A cable clamp sits on top of a robot's thin lid, near the rear edge, and its two M3 screws need an anchor inside the sealed box. Design that anchor.

Zero is where the rear wall's inner face meets the lid's underside, on the centre line. The clamp's screws come down at ±8 mm across, 5.5 mm forward of the wall, and reach 6 mm below the lid. The wall has two M3 threads at ±16 mm across, 4.5 mm down, each with 5 mm of full thread. It is solid for 23 mm either side of centre. A connector's hole begins 12 mm below the lid.

The cable may tug with 15 N in any direction. Splash water must not follow the clamp's screws in. The anchor goes on before the body is closed, so its screws can be driven from inside. We build 40 robots a year, one anchor in each.

At 15 N strength hardly matters; the block is as large as its two pairs of screws need. I saw 44 mm from 10 mm square 6061-T6 bar. It stays on the solid part of the wall and ends 2 mm above the connector's hole.

The clamp's holes are tapped from above, with full thread down to 6.5 mm. Including tap lead and run-out they go 8.75 mm deep, so 1.25 mm closes them below. An O-ring seat 0.8 mm deep surrounds each at the lid. It leaves 5.7 mm of the full thread, and the screw engages 5.2 mm of that.

The wall's screws pass through from the inner side at ±16, outside the clamp's pair, so the crossing holes don't meet. Their heads sit in recesses 6 mm wide and 2.5 mm deep. That leaves 7.5 mm of block under the head, and an M3 × 12 screw enters the wall by 4.5 mm, just short of its full thread's end.

The model, in CadQuery:

```python
"""Saddle block. The origin is on its top, against the rear wall."""

import cadquery as cq

PITCH = {3: 0.5, 4: 0.7, 6: 1.0, 12: 1.0, 16: 1.5}
CLEARANCE = {3: 3.4, 4: 4.5}
TAP_LEAD, RUN_OUT = 2.5, 2  # pitches: the tap's lead beyond the full thread, and the drilled hole beyond that
RING_SEAT = 0.8
RING_ROOM = 2.4
SMALL_RING = 4
BODY_L = 330
BODY_H = 44
AXLE_Z = 35
LID_T = 2
END_T = 10
TOP_Z = AXLE_Z + BODY_H / 2
LID_Z = TOP_Z - LID_T
INNER_X = BODY_L / 2 - END_T
LID_THREAD = 6.5
HEAD_RECESS_D, HEAD_RECESS = 6, 2.5  # for an M3 cap screw
SADDLE_X = 149.5
SADDLE_SCREWS_Y = (-8, 8)
SADDLE_BLOCK_L, SADDLE_BLOCK_W = 44, 10
SADDLE_BLOCK_SCREWS_Y, SADDLE_BLOCK_SCREW_Z = (-16, 16), 50.5


def tapped(body, points, d, depth):
    """A blind hole with that depth of full thread, then the tap's lead and the drilled run-out."""
    return (
        body.pushPoints(points)
        .hole(d, depth + TAP_LEAD * PITCH[d])
        .pushPoints(points)
        .hole(d - PITCH[d], depth + (TAP_LEAD + RUN_OUT) * PITCH[d])
    )


def ring_seat(body, points, bore):
    """A flat seat for an O-ring round a screw."""
    return body.pushPoints(points).hole(bore + RING_ROOM, RING_SEAT)


SADDLE_SCREWS = [(SADDLE_X, y) for y in SADDLE_SCREWS_Y]

block = (
    cq.Workplane("XY")
    .box(SADDLE_BLOCK_W, SADDLE_BLOCK_L, SADDLE_BLOCK_W, centered=(False, True, False))
    .translate((-SADDLE_BLOCK_W, 0, -SADDLE_BLOCK_W))
)

lid_screws = [(x - INNER_X, y) for x, y in SADDLE_SCREWS]
block = tapped(block, lid_screws, 3, LID_THREAD)
block = ring_seat(block, lid_screws, SMALL_RING)

front = cq.Plane(
    origin=(-SADDLE_BLOCK_W, 0, SADDLE_BLOCK_SCREW_Z - LID_Z),
    xDir=(0, 1, 0),
    normal=(-1, 0, 0),
)
block = (
    block.copyWorkplane(cq.Workplane(front))
    .pushPoints([(y, 0) for y in SADDLE_BLOCK_SCREWS_Y])
    .cboreHole(CLEARANCE[3], HEAD_RECESS_D, HEAD_RECESS)
)

result = block
```
